- One of two folding blades of a drone's rotor that turns anticlockwise seen from above.
- It swings on an aluminium bush, 14 mm outside and 8 mm long, between flat washers. The bush stands parallel to the shaft, 20 mm from it.
- The hub's middle block has its face 12.5 mm from the bush's axis.
- The neighbouring rotor of the same size turns 573 mm away, centre to centre.
- Each pair lifts 30 N in the hover, at about 3,700 rpm, and 77 N for seconds at 6,000 rpm.
- Hover efficiency matters more than top speed.
- Rain, grit, -10 to 55 °C; blades get broken and are replaced at the site.
- 600 a year, paired by weight.

Long blades hover on the least power, so I go to 280 mm from the shaft, which leaves 13 mm between neighbouring discs. The chord narrows from 52 mm to 24 mm and the pitch falls from 21° to 6.5°, as the air meets the tip faster.

Six hundred a year that must match in weight call for a mould, in nylon with 30 % glass. The parting follows the camber line, and the edges keep a 0.9 mm land so that the melt fills them.

Pull governs the root. The blade weighs about 37 g with its centre 120 mm out, so at 6,000 rpm it pulls almost 1,800 N. The eye can't pass the hub's block, so I make it 24 mm across, with 0.5 mm of room. Beside the moulded-in bush remain 10 x 8 = 80 mm², at 23 MPa. A shank 24 mm wide and 5 mm thick leads into the blade. Thickness then falls from 4.1 mm to 1.8 mm at the tip, where little pull is left.

The model, in build123d:

```python
"""Blade anticlockwise."""

import math
from build123d import *

BLADE_EYE_R = 12
BLADE_T = 8
BLADE_SHANK = 13
BLADE_SHANK_T = 5
BLADE_BUSH_D = 14  # moulded in
BLADE_LAND = 0.9
BLADE_ROWS = [(48, 12, -37, 21, 4.4), (120, 12, -29, 12, 3.6), (190, 12, -21, 8.5, 2.8), (260, 12, -12, 6.5, 1.8)]  # span, leading edge and trailing edge as seen from above, pitch, thickness along the shaft
CUT = Mode.SUBTRACT
SIDES = (1, -1)


def outline(points, plane=Plane.XY, radius=0):
    """A sketch through corners (x, y) or (x, y, radius)."""
    area = sum(a[0] * b[1] - a[1] * b[0] for a, b in zip(points, [*points[1:], points[0]]))
    with BuildSketch(plane) as sketch:
        Polygon(*[p[:2] for p in (points if area > 0 else points[::-1])], align=None)
        for p in points:
            if r := p[2] if len(p) > 2 else radius:
                fillet(sketch.vertices().sort_by_distance((p[0], p[1], 0))[0], r)
    return sketch.sketch


def oblong(u0, u1, v0, v1, plane=Plane.XY, radius=0):
    return outline([(u0, v0), (u1, v0), (u1, v1), (u0, v1)], plane, radius)


def slab(x0, x1, y0, y1, z0, z1, mode=Mode.ADD, radius=0):
    extrude(oblong(x0, x1, y0, y1, Plane.XY.offset(z0), radius), z1 - z0, mode=mode)


def blade_points(row, hand, side):
    """Points across a blade's section from leading to trailing edge: side 1 on its back, -1 on its face, 0 between them."""
    x, lead, trail, pitch, thick = row
    points = []
    for share, full in ((0, 0), (0.08, 0.55), (0.3, 1), (0.6, 0.8), (0.85, 0.35), (1, 0)):
        y = lead + (trail - lead) * share
        land = BLADE_LAND if pitch else thick
        bulge = (thick - land) * full
        points.append(Vector(x, hand * y, y * math.tan(math.radians(pitch)) + 0.5 * bulge + side * (land + bulge) / 2))
    return points


def blade_section(row, hand):
    back, face = (blade_points(row, hand, side) for side in SIDES)
    steps = [0, 0.1, 0.3, 0.6, 0.85, 1]
    return Face(Wire([Edge.make_spline(back, parameters=steps), Edge.make_line(back[-1], face[-1]), Edge.make_spline(face, parameters=steps), Edge.make_line(face[0], back[0])]))


BLADE_ROOT = (BLADE_SHANK, BLADE_EYE_R, -BLADE_EYE_R, 0, BLADE_SHANK_T)


def make_blade(hand):
    """22 x 8 inch folding blade; hand 1 turns anticlockwise. The origin is in the middle of the bush, 20 mm from the shaft."""
    with BuildPart() as blade:
        Cylinder(BLADE_EYE_R, BLADE_T)
        slab(0, BLADE_SHANK, -BLADE_EYE_R, BLADE_EYE_R, -BLADE_SHANK_T / 2, BLADE_SHANK_T / 2)
        Cylinder(BLADE_BUSH_D / 2, BLADE_T, mode=CUT)
        loft([blade_section(row, hand) for row in (BLADE_ROOT, BLADE_ROWS[0])], ruled=True)
        loft([blade_section(row, hand) for row in BLADE_ROWS])
    return blade.part


result = [make_blade(hand) for hand in SIDES if hand == 1][0]
```
